An ultrasonic range sensor looks ahead from the deck of a small rover, and this part holds and shields it. The sensor is a 45 x 20 mm board, 1.6 mm thick, with two round cans on its front, 16 mm across, 12 mm long and 26 mm apart. Two screw holes lie midway between them, 6.5 mm above and below the board's middle. Take the board's front face on the deck as datum: the 2 mm deck has two 3.4 mm holes, 8 mm behind it and 12 mm to either side, and runs on for 62 mm in front. The sensor hears about 15° to each side of its aim. Its lead leaves to the rear. Hands may knock it with 10 N. Two are needed a year, for dusty, dry weather.

The deck must stay out of the sensor's beam. I set the board's middle 24 mm up, so the cans' lower rims are 16 mm up. At 15° the beam drops 50 x tan 15° = 13 mm before the deck's edge and just clears it.

The holder is a round-ended cowl, 54 x 34 mm, on a tapered foot, printed in PA12 from powder. The back is open for the lead, and the board goes in from there. Its front wall is 9 mm thick. The cans pass through 16.8 mm holes and stand out by 3 mm, so the wall doesn't mask them. It also gives the board's two tapping screws enough depth.

Two pilot holes, 10 mm deep, take screws from under the deck and stop 3 mm short of the board's space. A 10 N knock at the top, 41 mm up, tips it about its rear edge, 7 mm behind the screws, and pulls each with 10 x 41/(7 x 2) = 29 N.

CAD program (build123d, mm):

```python
"""Sonar holder. A round-ended cowl, open at the back; the sensor is screwed to its front wall from behind."""

from build123d import *

BOLT_HOLE = 3.7


def drilled(spots, d=BOLT_HOLE):
    with BuildSketch() as holes:
        with Locations(*spots):
            Circle(d / 2)
    return holes.sketch


PILOT = 2.3


def rod(d, z0, z1, *spots):
    with BuildPart() as part:
        extrude(Plane.XY.offset(z0) * drilled(spots or [(0, 0)], d), z1 - z0, (0, 0, 1))
    return part.part


ALONG_Y = Plane(origin=(0, 0, 0), x_dir=(1, 0, 0), z_dir=(0, 1, 0)).location  # turns a piece's z axis to +y, the rear, and its y axis downward
SONAR_BOLTS = ((-12, 8), (12, 8))
SONAR_CANS = 26
SONAR_Z = 24
SONAR_CAN, SONAR_BOARD, SONAR_WALL, SONAR_SCREWS = 16, (45, 1.6, 20), 9, (-6.5, 6.5)

with BuildPart() as holder:
    with BuildSketch(Plane.XZ.offset(SONAR_WALL)):
        with Locations((0, SONAR_Z)):
            SlotOverall(54, 34)
        Trapezoid(40, 12, 75, align=(Align.CENTER, Align.MIN))
    extrude(amount=-SONAR_WALL - 15)
    with BuildSketch(Plane.XZ):
        with Locations((0, SONAR_Z)):
            RectangleRounded(SONAR_BOARD[0] + 2, SONAR_BOARD[2] + 2, 3)
    extrude(amount=-20, mode=Mode.SUBTRACT)
    add(ALONG_Y * rod(SONAR_CAN + 0.8, -SONAR_WALL, 0, *[(side * SONAR_CANS / 2, -SONAR_Z) for side in (-1, 1)]), mode=Mode.SUBTRACT)
    add(ALONG_Y * rod(PILOT, -SONAR_WALL, 0, *[(0, dz - SONAR_Z) for dz in SONAR_SCREWS]), mode=Mode.SUBTRACT)
    add(rod(PILOT, 0, 10, *SONAR_BOLTS), mode=Mode.SUBTRACT)

result = holder.part
```
